Two pairs of feed rolls run in 6207 bearings (35 x 72 x 17 mm), and every bearing needs a cap on the outside. One design should serve all eight places.

Datum is the roll's axis. The lower bearings sit in the machine's side plates, the upper ones in blocks that slide up and down by 9 mm in windows of the same plates. The windows are 98.1 mm wide. A block stands 0.1 mm proud of the plate's outer face, and its cap must keep it from slipping inward through the window. Plates and blocks have four M6 threads on a 60 mm square round the axis.

The cap holds the outer ring, which is 46.9 mm inside. It must not touch the inner ring or the 35 mm shaft that passes through at the driven rolls.

Upper and lower axes are 96 mm apart when shut. Sideways, another screw's head comes within 62 mm of the axis, and the side wall of the gears' guard within 61 mm. Gears run 16 mm outside the plate, over the cap's screw heads, which are 6 mm high. Yearly need: 480.

One flat plate, 118 x 86 x 8 mm, fits all eight places. It is laser cut from S235 and drilled; it only holds bearings and blocks sideways, so nothing stronger is needed.

The width serves the upper rolls. At 118 mm the cap overlaps the window by 10 mm on each side and slides on the plate's face, so the block can't slip inward. As the block stands 0.1 mm proud, the screws clamp the cap to the block and not to the plate. Sideways the cap reaches 59 mm from the axis and clears the neighbouring screw by 3 mm and the guard by 2 mm.

The height is limited by the pair: with axes 96 mm apart, two caps of 86 mm leave 10 mm between them.

A 60 mm hole covers the outer ring by 6 mm all round and stays clear of the inner ring and the shaft. With 8 mm of plate and 6 mm of screw head, 2 mm remain before the gears. The four 6.6 mm holes match the threads.

CAD program (build123d, mm):

```python
"""Bearing cap."""

from math import acos, sin, tan
from build123d import *

CLEAR = {4: 4.5, 5: 5.5, 6: 6.6, 8: 9, 10: 11, 12: 13.5, 14: 16, 16: 17.5}
BLOCK_W = 98
CAP_SQUARE = 60
CUT = Mode.SUBTRACT


def span(size):
    return tuple(sorted(size)) if isinstance(size, tuple) else (-size / 2, size / 2)


def corners(w, h=None, about=(0, 0), r=0):
    """The corners of a rectangle: a hole pattern, or with r an outline."""
    return [(about[0] + i * w / 2, about[1] + j * (h or w) / 2, r)[:3 if r else 2] for i, j in ((-1, -1), (1, -1), (1, 1), (-1, 1))]


def across(axis, size):
    """The sketch plane at the start of a span, for Y at its end, and the span's length."""
    low, high = span(size)
    return {"X": Plane.YZ.offset(low), "Y": Plane.XZ.offset(-high), "Z": Plane.XY.offset(low)}[axis], high - low


def outline(points, plane=Plane.XY):
    """A closed sketch through (u, v) or (u, v, corner radius)."""
    turns = []
    for before, at, after in zip(points[-1:] + points[:-1], points, points[1:] + points[:1]):
        p, r = Vector(*at[:2]), at[2] if len(at) > 2 else 0
        a, b = (Vector(*before[:2]) - p).normalized(), (Vector(*after[:2]) - p).normalized()
        half = acos(max(-1, min(1, a.dot(b)))) / 2
        turns.append([p + a * (r / tan(half)), p + (a + b).normalized() * (r / sin(half) - r), p + b * (r / tan(half))] if r else [p])
    with BuildSketch(plane) as sketch:
        with BuildLine():
            for turn, following in zip(turns, turns[1:] + turns[:1]):
                if len(turn) == 3:
                    ThreePointArc(*turn)
                if (following[0] - turn[-1]).length > 1e-6:
                    Line(turn[-1], following[0])
        make_face()
    return sketch.sketch


def plate(points, size, axis="Z", mode=Mode.ADD):
    plane, length = across(axis, size)
    extrude(outline(points, plane), length, dir=plane.z_dir, mode=mode)


def boss(d, size, at=((0, 0),), axis="Z", mode=Mode.ADD):
    plane, length = across(axis, size)
    with Locations(*[plane.location * Pos(u, v, length / 2) for u, v in at]):
        Cylinder(d / 2, length, mode=mode)


def drill(d, size, at=((0, 0),), axis="Z"):
    boss(d, size, at, axis, CUT)


CAP_PLATE_T = 8

with BuildPart() as p:
    plate(corners(BLOCK_W + 20, 86, r=4), (0, CAP_PLATE_T))
    drill(60, (0, CAP_PLATE_T))
    drill(CLEAR[6], (0, CAP_PLATE_T), corners(CAP_SQUARE))

result = p.part
```
